This part is the live terminal of a variable vacuum capacitor. It also closes one end of the glass bulb and carries the fixed electrode. Distances are from the terminal's free end.

- A clip 6 mm wide, made for a 20.6 mm ferrule, grips the terminal. The surrounding glass ends at 10.5 mm.
- A flat copper electrode plate is brazed on at 31.5 mm. A raised ring on the plate, 38.8 mm across its crest and 1.3 mm high, points toward the free end and centres it.
- Borosilicate glass (expansion 3.3 × 10⁻⁶ per °C) is fused to the part on a 39 mm circle, from 15 to 18 mm. The seal must survive cooling through about 500 °C.
- The plate side is in vacuum, the clip side in air at 0.101 MPa.
- Current is 50 A RMS at 13.56 MHz.
- Volume: 1,500 a year, each vacuum-tight.

Terminal, plate seat and seal rim are one piece of 0.8 mm oxygen-free copper, deep-drawn in five stages, so there is no joint to leak. Copper also suits the current, which at 13.56 MHz follows the surface round the sealed rim.

Outside the glass the stud measures 20.62 to 20.66 mm. Its end is rounded, which leaves 6.7 mm straight for the 6 mm clip. A flat ring, about 24 to 31 mm across, takes the plate.

The seal lies nearer the free end than the plate does, so the skirt turns back 16.5 mm. Across 39 mm, copper shrinks (17 - 3.3) × 10⁻⁶ × 500 × 39 = 0.27 mm more than the glass. The rim is therefore turned from 0.09 to 0.04 mm over its last 3 mm, and yields instead of cracking the glass. Where it leaves the glass, air pressure gives 0.101 × 19.5 / 0.09 = 22 MPa, which soft copper bears.

The air side is silvered.

The model, in CadQuery:

```python
"""Fixed cap. Outside the glass the stud is 20.62 to 20.66 across, for a 13/16 inch ferrule clip."""

import math

import cadquery as cq

PLATE_AT = 54.5
STUD_END = 86
EDGE = 0.3
SHEET = 0.8
STUD_D, STUD_TAPER, STUD_EDGE = 20.8, 0.1, 3
SKIRT_D, SKIRT_H, LIP_D, KNEE_R = 35, 16.5, 39, 5
SEAL_L, SEAL_T, FEATHER = 3, 0.09, 0.04  # the edge in the glass
LIP_L = 3.6
LIP_T = 0.13
GLASS_D = 66.7
STUD_H = STUD_END - PLATE_AT
FIXED_CAP = [(0, SHEET), (STUD_D / 2 - STUD_TAPER - SHEET, SHEET, STUD_EDGE), (STUD_D / 2 - SHEET, STUD_H, 3 * SHEET),
             (SKIRT_D / 2, STUD_H, 3 * SHEET), (LIP_D / 2 + SHEET, STUD_H - SKIRT_H + LIP_L, KNEE_R),
             (LIP_D / 2 + SHEET, STUD_H - SKIRT_H)]
FIXED_EDGE = [(LIP_D / 2 + FEATHER, STUD_H - SKIRT_H), (LIP_D / 2 + SEAL_T, STUD_H - SKIRT_H + SEAL_L),
              (LIP_D / 2 + LIP_T, STUD_H - SKIRT_H + LIP_L), (SKIRT_D / 2 + EDGE, STUD_H)]
GLASS_R = GLASS_D / 2


def revolved(points):
    """Closed profile turned about Z; a third number in a point is its corner radius."""
    path = cq.Workplane("XZ").moveTo(*points[0][:2])
    for before, point, after in zip(points, points[1:], points[2:] + points[:1]):
        if len(point) < 3:
            path = path.lineTo(*point)
            continue
        corner = cq.Vector(point[0], point[1])
        back = (cq.Vector(before[0], before[1]) - corner).normalized()
        ahead = (cq.Vector(after[0], after[1]) - corner).normalized()
        reach = point[2] / math.tan(back.getAngle(ahead) / 2)
        start, end = corner + back * reach, corner + ahead * reach
        path = path.lineTo(start.x, start.y).tangentArcPoint((end.x, end.y), relative=False)
    return path.close().revolve(360, (0, 0, 0), (0, 1, 0))


def drawn(points, t=SHEET):
    """Sheet of thickness t that lies on a punch-side line."""
    normals = [cq.Vector(b[1] - a[1], a[0] - b[0]).normalized() for a, b in zip(points, points[1:])]
    outer = []
    for point, n1, n2 in zip(points, normals[:1] + normals, normals + normals[-1:]):
        shift = (n1 + n2) * (t / (1 + n1.dot(n2)))
        # the outside of a left turn has the larger radius
        radius = [r + math.copysign(t, n1.cross(n2).z) for r in point[2:]]
        outer.append((point[0] + shift.x, point[1] + shift.y, *radius))
    return revolved(points + outer[::-1])


def feather(edge):
    return revolved(edge + [(GLASS_R, edge[-1][1]), (GLASS_R, edge[0][1])])


result = drawn(FIXED_CAP).cut(feather(FIXED_EDGE))
```
